In a resin valve, a soft plastic guide with its seals slides into a bore round a moving 5 mm needle. A gland must keep the guide in against pressure without squeezing it. Heights are from the valve body's flat seat round the hole.
- Thread in the body: M14 x 1, 9 mm deep.
- Guide: its top lies 11 mm below the seat, in an 11 mm bore that starts at 10.5 mm.
- Fluid pressure: 30 bar over the guide's ring, 11 mm outside and 5 inside.
- Above the seat the way in is a 17 mm hole from the top. The needle's coupling comes down to 12 mm.
- The gland is fitted and removed from above, before the needle goes in.
- Epoxy resin or amine hardener may reach it.
- Two to a valve, 300 a year.

The pressure lifts the guide with 3 x 75 = 226 N, little for an M14 thread. What matters is that tightening never reaches the plastic. So the nut has a 16 mm flange that seats on the body, and its 10.6 mm nose ends 10.8 mm below the seat, 0.2 mm above the guide's top. Without that gap, a nose or guide that comes out 0.1 mm long is squeezed before the flange seats. With it the torque goes into metal, and the guide is only kept from rising further than that gap.

It must turn from above through a 17 mm hole, so I broach a 6 mm hexagon socket, 6 mm deep, into the top for a straight key. A 14 mm hexagon, with its corners turned down to 16 mm, stands over the flange. The top ends 11 mm above the seat, 1 mm under the coupling.

The bore is 5.3 mm, so the needle runs free and is guided by the plastic. Stainless 303 bears both fluids and turns well; the nut is turned and threaded from bar, then passivated.

The model, in CadQuery:

```python
"""Gland nut. Its flange seats on the body, to keep its torque off the plastic parts. A straight key drives it from above, before the needle goes in.
z is up from the valve's underside; the body's seat lies at z = 41.5 (GLAND_FLOOR)."""

import math
import cadquery as cq

NEEDLE_D = 5
GUIDE_Z = 23
GUIDE_H = 7.5
GUIDE_D = 11
BORE_TOP, GLAND_THREAD, GLAND_FLOOR, GLAND_KEY, GLAND_SOCKET = 31, 14, 41.5, 6, 6
COUPLING_BOTTOM = 53.5
SPANNER = 14


def section(outer, inner):
    """Half section of a round piece: its outside and its bore as (diameter, z), both with z rising."""
    return cq.Workplane("XZ").polyline([(d / 2, z) for d, z in outer + inner[::-1]]).close()


def level(z):
    return cq.Workplane("XY", origin=(0, 0, z))


GUIDE_TOP = GUIDE_Z + GUIDE_H
GLAND_END = GUIDE_TOP + 0.2  # the nose stops short of the guide, so that the flange seats first
HEX_BAR = 16  # the hexagons' corners are turned off
GLAND_HEX, GLAND_TOP = (46.5, 50.5), COUPLING_BOTTOM - 1
GLAND_THREAD_Z = (BORE_TOP + 3, GLAND_FLOOR - 2)
GLAND_NOSE, GLAND_ROOT, GLAND_NECK = GUIDE_D - 0.4, GLAND_THREAD - 1.6, SPANNER - 0.4
GLAND = ([(GLAND_NOSE, GLAND_END), (GLAND_NOSE, GLAND_THREAD_Z[0] - 0.8), (GLAND_ROOT, GLAND_THREAD_Z[0] - 0.8), (GLAND_THREAD, GLAND_THREAD_Z[0]), (GLAND_THREAD, GLAND_THREAD_Z[1]), (GLAND_ROOT, GLAND_THREAD_Z[1]), (GLAND_ROOT, GLAND_FLOOR),
          (HEX_BAR, GLAND_FLOOR), (HEX_BAR, GLAND_HEX[0] - 1), (GLAND_NECK, GLAND_HEX[0] - 1), (GLAND_NECK, GLAND_HEX[0]), (HEX_BAR, GLAND_HEX[0]), (HEX_BAR, GLAND_HEX[1] - 0.6), (SPANNER - 0.2, GLAND_HEX[1]), (9, GLAND_HEX[1]), (9, GLAND_TOP)],
         [(NEEDLE_D + 0.3, GLAND_END), (NEEDLE_D + 0.3, GLAND_TOP - GLAND_SOCKET - 1.5), (GLAND_KEY + 0.1, GLAND_TOP - GLAND_SOCKET - 1.5), (GLAND_KEY + 0.1, GLAND_TOP)])

nut = section(*GLAND).revolve(360, (0, 0, 0), (0, 1, 0))
nut = nut.cut(
    level(GLAND_HEX[0])
    .circle(HEX_BAR)
    .polygon(6, SPANNER / math.cos(math.pi / 6))
    .extrude(GLAND_HEX[1] - GLAND_HEX[0])
)
nut = nut.cut(level(GLAND_TOP).polygon(6, GLAND_KEY / math.cos(math.pi / 6)).extrude(-GLAND_SOCKET))

result = nut
```
